Please design the cap that holds a spray tip on its nozzle. A gloved hand fits and removes it in the field, by a quarter turn.

The datum is the nozzle's lower end. The nozzle is 16 mm across there and has two opposite round lugs, 4 mm in diameter and 20 mm over their ends, centred 3 mm above the datum. They stand square to the spray bar.

The tip has a flange of 15 × 2 mm; below it the body is 10 mm across with flats 8 mm apart. A rubber gasket, 16.5 mm across and 2 mm thick, lies between flange and nozzle and is squeezed to 1.6. It should stay in the cap, and keep the tip there too, when the cap is off.

Once locked, the tip's flats must stand 5° off the bar's line, so that neighbouring fans miss each other. The pump can reach 5 bar. The cap lives in crop chemicals and vibration. We need 80,000 a year.

At 80,000 a year the cap must drop from a simple mould, so I shape its bayonet to need no slides. It is moulded in PA6, which is tough enough for the lugs to slide on.

The lugs enter from above and turn 90° under a ledge. The tracks below that ledge are cored from underneath, through the floor. These openings leak nothing, because the seal lies higher up, between tip and nozzle. At the end of each track is a notch 0.2 mm deep: the squeezed gasket pushes the lug into it, so vibration can't turn the cap back. At 5 bar over 16 mm the water puts about 100 N on the lugs, and the gasket, squeezed by a fifth, adds some 200 N. Each lug's 150 N shears the 3 mm ledge over at least 4 mm of its length, at about 13 MPa, which PA6 bears even when wet.

The bore is 16.3 mm round the nozzle. At the gasket that would be too wide: soaked PA6 grows by about 2%, the bore would reach 16.6 mm, and the 16.5 mm gasket and the tip could drop out when the cap is off. Below the nozzle the bore therefore narrows to 15.8 mm. Soaked, it reaches 16.1 mm, which still leaves the gasket 0.4 mm tight, and the gasket holds the tip in place. This seat begins 0.3 mm below the datum, because the nozzle dips 0.2 mm into the cap while the lugs turn toward their notches. The floor is 2 mm thick, and its slot, 10.2 mm with flats 8.2 mm apart, is turned 5° to aim the fan. Two wings, 32 mm over their ends, give a glove its grip.

The part in CadQuery (millimetres):

```python
"""Nozzle cap."""

import math
import cadquery as cq

DRAFT = 1
CORE_DRAFT = 0.6
SHUT_OFF = 3.5
SEAL_GAP = 1.6
TIP_T = 2
TIP_D = 10
TIP_FLATS = 8
BAYONET_D, LUG_D, LUG_R, LUG_Z, LUG_TURN, DETENT, NOZZLE_SKIRT = 16, 4, 10, 3, 90, 0.2, 8  # quarter-turn cap
FAN_TURN = 5
GASKET_SEAT = 15.8  # tight on the 16.5 gasket, also when the nylon is soaked


def tan(degrees):
    return math.tan(math.radians(degrees))


def turned(*profile):
    """Revolves corners (r, z) about z."""
    return cq.Workplane("XZ").polyline(profile).close().revolve(360, (0, 0, 0), (0, 1, 0))


def tip_section(z0, z1, play=0):
    high = z1 - z0
    flats = cq.Workplane("XY", origin=(0, 0, z0)).rect(2 * TIP_D, TIP_FLATS + 2 * play).extrude(high)
    return cq.Workplane("XY", origin=(0, 0, z0)).circle(TIP_D / 2 + play).extrude(high).intersect(flats)


def lug_ways(start, end, z0, z1, lean=CORE_DRAFT, spread=0):
    """The room that both lugs sweep between two angles; it widens toward z1, inward and at its ends by their lean."""
    high = abs(z1 - z0)
    inner, outer = BAYONET_D / 2 - 0.1 - spread, LUG_R + 0.55
    ring = turned((inner, z1), (outer, z1), (outer - high * tan(CORE_DRAFT), z0), (inner + high * tan(lean), z0))

    # the sector's apex lies behind the axis, so that its sides stand off by the spread
    middle = math.radians((start + end) / 2)
    back = spread / math.sin(math.radians((end - start) / 2))
    x, y = -back * math.cos(middle), -back * math.sin(middle)
    corners = [(x, y)]
    for a in (math.radians(start), middle, math.radians(end)):
        corners.append((x + 3 * LUG_R * math.cos(a), y + 3 * LUG_R * math.sin(a)))
    sector = cq.Workplane("XY", origin=(0, 0, z1)).polyline(corners).close().extrude(z0 - z1, taper=lean)

    way = ring.intersect(sector)
    return way.rotate((0, 0, 0), (0, 0, 1), 90).union(way.rotate((0, 0, 0), (0, 0, 1), 270))


CAP_FLOOR, LEDGE_Z, LUG_HALF = -SEAL_GAP - TIP_T, LUG_Z + LUG_D / 2, 16  # the last in degrees


def lug_tracks(body):
    """Cored from below: the lugs ride under a ledge, and the gasket lifts them into a notch at its end."""
    return (
        body
        .cut(lug_ways(-LUG_HALF, LUG_TURN + LUG_HALF, LEDGE_Z - DETENT, CAP_FLOOR - 2, SHUT_OFF, 0.55))
        .cut(lug_ways(-LUG_HALF, LUG_HALF / 2, LEDGE_Z, CAP_FLOOR - 2, SHUT_OFF, 0.55))
    )


r, grip, outside = BAYONET_D / 2 + 0.15, GASKET_SEAT / 2, LUG_R + 2
cap = turned(
    (r + 0.6, NOZZLE_SKIRT), (outside + 0.2, NOZZLE_SKIRT), (outside, CAP_FLOOR - 2), (0, CAP_FLOOR - 2), (0, CAP_FLOOR),
    (grip - 0.03, CAP_FLOOR), (grip, -0.6), (r + 0.03, -0.3), (r + 0.12, NOZZLE_SKIRT - 0.5),
)  # the gasket's seat ends clear of the nozzle
cap = cap.faces("<Z").edges("%CIRCLE").fillet(0.6)

wing_section = (
    cq.Sketch()
    .push([(0, -(outside + 1.5)), (0, outside + 1.5)])
    .rect(2.4, 5)
    .reset()
    .vertices()
    .fillet(0.8)
    .reset()
)
wings = (
    cq.Workplane("XY", origin=(0, 0, NOZZLE_SKIRT))
    .placeSketch(wing_section)
    .extrude(CAP_FLOOR - NOZZLE_SKIRT, taper=DRAFT)
)
cap = cap.union(wings)

cap = lug_tracks(cap)
cap = cap.cut(lug_ways(LUG_TURN - LUG_HALF, LUG_TURN + LUG_HALF, LEDGE_Z - DETENT, NOZZLE_SKIRT))
cap = cap.cut(tip_section(CAP_FLOOR - 2, CAP_FLOOR, 0.1).rotate((0, 0, 0), (0, 0, 1), FAN_TURN))

result = cap
```
